An outdoor electric meter socket needs a terminal that joins the customer's grounding wire to its neutral bar. Wires run from 14 AWG (1.6 mm) to 2 AWG (7.4 mm across, stranded) and come up from below, parallel to the bar.

Take the stud's axis at the bar's front face as datum. The bar is tinned copper, 24.6 mm wide and 3 mm thick, centred on the stud and lying flat on the steel back. It ends 9 mm below the stud. The M5 stud stands 10.5 mm proud and takes a flange nut 5 mm high and 11.8 mm across. Another such nut sits 18 mm above.

An M8 x 20 set screw clamps the wire. Screw and nut are tightened from the front. Tightening must not swing the terminal round its stud. It must survive a 10 kA fault that is cleared upstream. The box is damp. We need 20,000 a year.

Screw and nut both need access from the front, so they sit side by side: a 4 mm foot under the nut, and a column centred 14.5 mm to its left for the wire. One constant section gives both, so the lug is extruded in 6061-T6, sawn 15 mm long, drilled and tapped. Tin plating protects the aluminium where it meets copper in damp air.

The wire's way is 8.6 mm wide and 10 mm high, which admits 7.4 mm. Its 4 mm lower corners guide a thin wire under the screw. Walls of 2.7 mm close the loop, so the screw's thrust stays within the column. Above the way, 10 mm of thread gives 1.25 screw diameters.

A heel hooks 2.5 mm down the bar's edge with 0.2 mm of play and stops the lug turning. It ends 0.5 mm short of the back, so the foot seats on the copper.

The 10 kA fault is to be tested.

The part in FreeCAD (millimetres):

```python
"""Ground lug, from the stud's axis at the bar's front face: x runs to the right, y up the bar and z out to the front."""

import math

import FreeCAD as App
import Part
from FreeCAD import Vector

PLATE_T = 3
LUG_W = 29
HEEL_W = 2
PAD = LUG_W / 2 - HEEL_W - 0.2
GROUND_L = 15
GROUND_X = -14.5
GROUND_H = 23
GROUND_TANG = 4


def rounded(*corners):
    """Polygon in the XZ plane from corners (x, z) or (x, z, radius)."""
    points = [Vector(c[0], 0, c[1]) for c in corners]
    turns = []  # each corner's point, or the start, middle and end of its arc
    for i, corner in enumerate(corners):
        p = points[i]
        if len(corner) == 2:
            turns.append([p])
            continue
        r = corner[2]
        back = (points[i - 1] - p).normalize()
        ahead = (points[(i + 1) % len(points)] - p).normalize()
        half = back.getAngle(ahead) / 2
        inward = (back + ahead).normalize()
        start = p + back * (r / math.tan(half))
        middle = p + inward * (r / math.sin(half) - r)
        end = p + ahead * (r / math.tan(half))
        turns.append([start, middle, end])
    edges = []
    for i, turn in enumerate(turns):
        edges.append(Part.LineSegment(turns[i - 1][-1], turn[0]).toShape())
        if len(turn) == 3:
            edges.append(Part.Arc(*turn).toShape())
    return Part.Face(Part.Wire(edges))


def mirrored(half):
    """Both halves of a run of corners that is symmetric about x = 0."""
    return [*half, *[(-x, *rest) for x, *rest in reversed(half)]]


def ground_section():
    left, right = GROUND_X - 7, GROUND_X + 7
    heel = [(left, 0.5 - PLATE_T, 1), (-PAD - 0.2, 0.5 - PLATE_T, 0.5), (-PAD - 0.2, 0)]  # hooks over the bar's edge
    section = rounded(*heel, (7, 0, 0.5), (7, GROUND_TANG, 1), (right, GROUND_TANG, 1), (right, GROUND_H, 2), (left, GROUND_H, 2))
    window = rounded(*mirrored([(4.3, 3, 4), (4.3, 13, 1.5)]))  # 14 to 2 AWG
    return section.cut(window.translated(Vector(GROUND_X, 0, 0)))


lug = ground_section().translated(Vector(0, -GROUND_L / 2, 0)).extrude(Vector(0, GROUND_L, 0))
lug = lug.cut(Part.makeCylinder(4, GROUND_H - 9, Vector(GROUND_X, 0, 9)))
lug = lug.cut(Part.makeCylinder(2.75, GROUND_TANG + 2, Vector(0, 0, -1)))

result = lug
Part.show(result)
```
